This lever works a small nail clipper by thumb. All distances are from its hinge axis.

1. It forks over a 3 mm post that ends 1.7 mm beyond the axis. The cross pin is 1.44 mm, with one end knurled to 1.6 mm.
2. It presses on a flat spring jaw, 10 mm wide. The jaw is open 1.8 mm below the axis, shut at about 2.75, and stopped at 3.4, where it pushes back with 220 N.
3. With the jaw 2.6 mm below, the lever must stand unaided and swing round in a channel 10.9 mm wide, whose walls end about 0.7 mm below the axis.
4. Shutting may take 18 mm of thumb travel, 33 mm out. The thumb may press there with 40 N, the arm then being propped at 16 mm.
5. Folded, it lies about 3 degrees above level in a seat 10.2 mm wide and 42 mm long.
6. It carries a cover with 2 mm pegs at 9.2 and 28 mm, staked flush on the thumb side, and a 0.5 mm pad at the tip.
7. Damp use; 300,000 a year.

Cam, fork, arm and seats for two other pieces all belong to one lever, so I die cast it in zinc, drill the pin hole and chrome plate it.

The nose has two working faces at right angles. The short one, 2.6 mm from the axis, keeps a flat about 0.6 mm long that spans the line below the pin, so the lever stands. The long one, at 1.8 mm, lets the jaw open. It ends in a heel of 1.2 mm radius, centred 2.7 mm behind the pin, which shuts the jaw in 20 to 22 degrees, or about 12 mm at the thumb.

The arm is 9.8 mm wide and 2.6 mm thick. A squeeze gives 40 N x 17 mm at the prop, about 145 MPa at the rims, below zinc's yield of roughly 210.

A recess 0.5 mm deep takes cover and pad, with countersunk holes for the pegs. The thumb side has 17 shallow grooves. Two studs behind the pin rest on the jaw and hold the folded lever up.

CAD program (FreeCAD, mm):

```python
"""Lever, with its hinge axis at the origin and its thumb side down, as when folded.
The sizes of cam, nose and slot hold with the lever standing, its arm tilted up by LIFT degrees.
"""

import FreeCAD as App
import Part
from FreeCAD import Vector
from math import cos, radians, sin, tan

PIN_D = 1.5
LIFT, LEVER_L, LEVER_W, LEVER_EDGE_R, LEVER_DRAFT = 41.5, 38.7, 9.8, 0.4, 1
ARM_TOP, ARM_BOTTOM, ARM_START, ARM_BLEND = 1.1, -1.5, 6, 10
CAM_FACE, HEEL, HEEL_R = 1.8, 3.9, 1.2
NOSE_L, NOSE_BACK, TOE_R, BACK_R = 2.6, 0.5, 1.4, 0.7  # the flat that it stands on
SLOT_W, SLOT_TOP, SLOT_DRAFT = 3.6, 3.2, 2
RELIEF_D = 3.15  # the slot's top is eased, so that it clears the post at full stroke
RIM, RECESS, RECESS_DRAFT = 0.7, 0.5, 3
GRIP_X, GRIP_PITCH, GROOVES, GROOVE_W, GROOVE_DEPTH = 11.4, 0.9, 17, 0.6, 0.2  # thumb grip
FOOT_X, FOOT_Y, FOOT_Z, FOOT_R = 3, 3.1, -1.4, 1.1  # two studs on which the folded lever rests, clear of the seat's floor
PEG_XS = (9.2, 28)
PEG_D = 2
PEG_PLAY = 0.2
STAKE_D, STAKE_H = 3.2, 0.6  # the pegs' heads, heat staked flush into the lever's thumb side


def slope(angle):
    return tan(radians(angle))


def extrude_side(wire):
    """Extrudes a side view, drawn at y = -LEVER_W, across the lever."""
    return Part.Face(wire).extrude(Vector(0, 2 * LEVER_W, 0))


def round_corners(*corners):
    """Closed side view through the corners, each rounded with its radius."""
    points = [Vector(x, -LEVER_W, z) for (x, z), radius in corners]
    arcs = []
    for i, (_, radius) in enumerate(corners):
        point = points[i]
        before = (points[i - 1] - point).normalize()
        after = (points[(i + 1) % len(points)] - point).normalize()
        half = before.getAngle(after) / 2
        reach = radius / tan(half)
        middle = point + (before + after).normalize() * (radius / sin(half) - radius)
        arcs.append((point + before * reach, middle, point + after * reach))
    edges = []
    for i, (start, middle, end) in enumerate(arcs):
        edges.append(Part.LineSegment(arcs[i - 1][2], start).toShape())
        if corners[i][1] > 0:
            edges.append(Part.Arc(start, middle, end).toShape())
    return Part.Wire(edges)


def standing(x, z):
    """A point of the standing lever's nose, in the lever's own side view."""
    c, s = cos(radians(LIFT)), sin(radians(LIFT))
    return (x * c + z * s, z * c - x * s)


def hump_back(height):
    """Where the back of the lever's hump has this height."""
    return (HEEL - height * cos(radians(LIFT))) / sin(radians(LIFT))


def lever_plan(inset, start, z, height, draft):
    """The lever's plan as a solid from z up or down by height, narrowing by the draft."""
    centre = LEVER_L - LEVER_W / 2
    r = LEVER_W / 2 - inset
    (low, low_in), (high, high_in) = sorted([(z, 0), (z + height, abs(height) * slope(draft))])
    # the wedge narrows along y, so it is turned upright
    straight = Part.makeWedge(
        start + low_in, low, low_in - r, high_in - r, start + high_in,
        centre, high, r - low_in, r - high_in, centre,
    ).rotated(Vector(0, 0, 0), Vector(1, 0, 0), 90)
    round_end = Part.makeCone(
        r - low_in, r - high_in, high - low, Vector(centre, 0, low), Vector(0, 0, 1), 180
    ).rotated(Vector(centre, 0, 0), Vector(0, 0, 1), -90)
    return straight.fuse(round_end).removeSplitter()


def lever_body():
    toe, back, heel = standing(-CAM_FACE, -NOSE_L), standing(NOSE_BACK, -NOSE_L), standing(-CAM_FACE, HEEL)
    arm, foot = (ARM_START, ARM_BOTTOM), (hump_back(ARM_TOP), ARM_TOP)
    side = round_corners(
        (toe, TOE_R), (back, BACK_R), (arm, ARM_BLEND),
        ((LEVER_L + 1, ARM_BOTTOM), 0), ((LEVER_L + 1, ARM_TOP), 0),
        (foot, LEVER_EDGE_R), (heel, HEEL_R),
    )
    plan = lever_plan(-NOSE_L * slope(LEVER_DRAFT), -HEEL, -NOSE_L, NOSE_L + HEEL + 1, LEVER_DRAFT)
    body = extrude_side(side).common(plan)
    # the outline of the sides, without the seams where they run into the round end
    centre = LEVER_L - LEVER_W / 2
    outline = [
        edge for edge in body.Edges
        if abs(edge.tangentAt(edge.FirstParameter).y) < 0.9 and abs(edge.CenterOfMass.x - centre) > 0.1
    ]
    return body.makeFillet(LEVER_EDGE_R, outline)


def lever_slot():
    """Round-topped slot for the post, square to the cam's face and wider toward the nose."""
    r, depth = SLOT_W / 2, 2 * HEEL
    top, wide = SLOT_TOP - r, r + depth * slope(SLOT_DRAFT)
    left, right = Vector(-depth, -r, top), Vector(-depth, r, top)
    # the arc runs tangent into the drafted sides
    crown = Vector(-depth, 0, top + r * slope(45 - SLOT_DRAFT / 2))
    sides = Part.makePolygon(
        [left, Vector(-depth, -wide, top - depth), Vector(-depth, wide, top - depth), right]
    )
    outline = Part.Wire(sides.Edges + [Part.Arc(right, crown, left).toShape()])
    slot = Part.Face(outline).extrude(Vector(2 * depth, 0, 0))
    slot = slot.rotated(Vector(0, 0, 0), Vector(0, 1, 0), LIFT)
    return slot.fuse(Part.makeCylinder(RELIEF_D / 2, depth + 1, Vector(0, 0, -(depth + 1) / 2)))


def peg_heads():
    """The countersinks in the lever's thumb side, which the pegs' heads fill."""
    return Part.makeCompound([
        Part.makeCone(STAKE_D / 2, (PEG_D + PEG_PLAY) / 2, STAKE_H, Vector(x, 0, ARM_BOTTOM))
        for x in PEG_XS
    ])


def lever_casting():
    feet = [Part.makeSphere(FOOT_R, Vector(FOOT_X, y, FOOT_Z)) for y in (-FOOT_Y, FOOT_Y)]
    lever = lever_body().multiFuse(feet).cut(lever_slot()).cut(peg_heads())
    # recess for cover and pad
    lever = lever.cut(lever_plan(RIM, ARM_START, ARM_TOP, -RECESS, RECESS_DRAFT))
    # peg holes
    r, height = (PEG_D + PEG_PLAY) / 2, ARM_TOP - ARM_BOTTOM
    holes = Part.makeCompound([
        Part.makeCone(r, r + height * slope(RECESS_DRAFT), height, Vector(x, 0, ARM_BOTTOM + STAKE_H))
        for x in PEG_XS
    ])
    # thumb grip
    grooves = []
    for i in range(GROOVES):
        x = GRIP_X + i * GRIP_PITCH
        bottom, top = GROOVE_W / 2, GROOVE_W / 2 - GROOVE_DEPTH
        corners = [
            Vector(x - bottom, -LEVER_W, ARM_BOTTOM),
            Vector(x + bottom, -LEVER_W, ARM_BOTTOM),
            Vector(x + top, -LEVER_W, ARM_BOTTOM + GROOVE_DEPTH),
            Vector(x - top, -LEVER_W, ARM_BOTTOM + GROOVE_DEPTH),
        ]
        grooves.append(extrude_side(Part.makePolygon(corners + corners[:1])))
    grip = Part.makeCompound(grooves)
    return lever.cut(holes).cut(grip)


pin_hole = Part.makeCylinder(PIN_D / 2, 2 * LEVER_W, Vector(0, -LEVER_W, 0), Vector(0, 1, 0))

result = lever_casting().cut(pin_hole)
Part.show(result)
```
